Sixteen M10 socket screws of class 12.9 clamp a robot's cast aluminium lower arm to its shoulder reducer, and their heads must not sink into the casting. The screws stand on a 136 mm circle, the first at 11.25° from the arm's centre line; heads are 16 mm across, the arm's holes 11 mm, and each screw pulls with about 45 kN. The heads' side of the arm is a flat seat 156 mm across at the bottom of a recess. The joint passes up to 3,060 N·m by friction, and 24 robots are built a year.

Straight on the aluminium, each head would press on a ring of only 106 mm²: 45 kN makes over 420 MPa, more than a cast alloy stands. One steel ring under all sixteen heads shares the load out.

It is 154 mm outside, to drop into the 156 mm seat, and 116 mm inside, 2 mm clear of the heads. That leaves about 410 mm² of casting for each screw, and the mean pressure falls to 110 MPa. Holes of 10.5 mm guide the screws.

S355 plate 5 mm thick is laser-cut, tumbled to take off burrs that would dig into the seat, and zinc-plated. With the full pull kept, friction at 0.15 holds 16 × 45 kN × 0.15 × 0.068 m = 7.3 kN·m, over twice the joint's peak.

The part in build123d (millimetres):

```python
"""J2 clamp ring."""

import math
from collections import namedtuple
from build123d import *

Reducer = namedtuple("Reducer", "od spigot back flange front height out bore case_holes case_screw out_holes out_screw")


def polar(radius, angle, centre=(0, 0)):
    return centre[0] + radius * math.cos(math.radians(angle)), centre[1] + radius * math.sin(math.radians(angle))


def ring(diameter, count, start=0, centre=(0, 0)):
    return [polar(diameter / 2, start + 360 * k / count, centre) for k in range(count)]


REDUCERS = {"J1": Reducer(250, 199, 23, 25, 41, 49, 176, 73, ring(233, 14), 10, ring(140, 8, 22.5), 12),
            "J2": Reducer(221, 186, 30, 25, 42, 50, 160, 41, ring(204, 16, 11.25), 10, ring(136, 16, 11.25), 10),
            "J3": Reducer(183, 151, 22, 22, 40, 48, 130, 41, ring(168, 12, 15), 8, ring(108, 12, 15), 10),
            "J4": Reducer(142, 110, 6, 22, 30, 40, 104, 56, ring(130, 8, 7.5), 5, ring(88, 8, 22.5), 6),
            "J5": Reducer(90, 66, 5, 14, 18, 26, 68, 28, ring(82, 8, 22.5), 3, ring(58, 6), 4),
            "J6": Reducer(93, 72, 4, 14, 18, 26, 72, 48, ring(84, 8, 22.5), 3, ring(62, 8, 22.5), 3)}
CLAMP_RINGS, CLAMP_RING_T = {"J2": (154, 116), "J3": (126, 88)}, 5  # steel spreads the screws' load over the casting
joint = "J2"

outside, bore = CLAMP_RINGS[joint]
with BuildPart() as part:
    with BuildSketch():
        Circle(outside / 2)
        Circle(bore / 2, mode=Mode.SUBTRACT)
        with Locations(*REDUCERS[joint].out_holes):
            Circle(10.5 / 2, mode=Mode.SUBTRACT)
    extrude(amount=CLAMP_RING_T)

result = part.part
```
